- With the inner door of a 400 V panel open, a finger 12 mm thick must not reach the copper past the side of a clear shield. This part shuts the slot between shield and cabinet wall.
- Datum: the wall's inner face, the cabinet's rear face, and the cabinet's underside for heights.
- Shield: front face 262 from the rear. Its edge stands 22.8 from the wall, from height 335 to 925; between 700 and 921 a folded edge narrows this to 18.8. It comes out forward, past a lip 18.8 wide.
- Inner door, when shut: its back is 268 from the rear.
- A door bracket occupies the wall from height 929 up.
- Bare bars lie behind, their fronts 205 from the rear. Earthed metal must keep 8 mm from them.
- It is fitted before the cabinet is coated. 600 a year.

A slot of 22.8 mm admits a finger, and the shield itself can't close it, because it has to come out past the cabinet's lip. The wall therefore carries its own filler: an angle of 1.2 mm DC01, laser-cut, folded and spot-welded by a 15 mm foot.

Its front leg is 18 mm wide and flush with the shield's face. That leaves 22.8 - 18 = 4.8 mm beside the flat shield and 0.8 mm beside its folded edge, both well under 12 mm. The inner door shuts 6 mm in front.

The strip is 635 mm long, from height 290 to 925. Its top ends level with the shield's edge, 4 mm below the door bracket.

Steel is acceptable here, since the foot ends 42 mm in front of the bars. Being welded, the strip is earthed with the cabinet and can't be left off after service. It is powder-coated with the cabinet.

CAD program (build123d, mm):

```python
"""Guard strip. An angle on the lock side's wall that shuts the slot beside the mains shield; the origin is the foot of its corner"""

import math
from build123d import *

SHEET = 1.2  # the strip's thickness; its fold's inner radius is the same
GUARD_STRIP_SPAN = (290, 925)
STRIP_FOOT = 15
STRIP_LEG = 18


def turned(point, angle, about=(0, 0)):
    """A point turned about the origin, then carried to another."""
    c, s = math.cos(math.radians(angle)), math.sin(math.radians(angle))
    return (about[0] + point[0] * c - point[1] * s, about[1] + point[0] * s + point[1] * c)


def bearing(start, end):
    return math.degrees(math.atan2(end[1] - start[1], end[0] - start[0]))


def outline(points, radius=0):
    """A polygon whose corners are rounded: all by one radius, or each by its own."""
    radii = radius if isinstance(radius, list) else [radius] * len(points)
    leftward = sum(a[0] * b[1] - a[1] * b[0] for a, b in zip(points, points[1:] + points[:1])) > 0
    with BuildSketch(mode=Mode.PRIVATE) as shape:
        Polygon(*(points if leftward else points[::-1]), align=None)
        for r in sorted(set(radii) - {0}):
            corners = [p for p, own in zip(points, radii) if own == r]
            fillet([v for v in shape.vertices() if any(math.dist((v.X, v.Y), p) < 1e-6 for p in corners)], r)
    return shape.sketch


def folded(points, thick, bend):
    """The section of a bent strip that lies to the left of a line through the points; bend is the inner radius."""
    ways = [bearing(a, b) for a, b in zip(points, points[1:])]
    turns = [0] + [(b - a + 180) % 360 - 180 for a, b in zip(ways, ways[1:])] + [0]
    left = [turned((0, thick / math.cos(math.radians(t / 2))), w + t / 2, p) for p, w, t in zip(points, ways[:1] + ways, turns)]
    right_radii = [bend + thick * (t > 0) if t else 0 for t in turns]
    left_radii = [bend + thick * (t < 0) if t else 0 for t in turns]
    return outline(points + left[::-1], right_radii + left_radii[::-1])


with BuildPart() as strip:
    extrude(folded([(STRIP_LEG, 0), (0, 0), (0, -STRIP_FOOT)], SHEET, SHEET), amount=GUARD_STRIP_SPAN[1] - GUARD_STRIP_SPAN[0])

result = strip.part
```
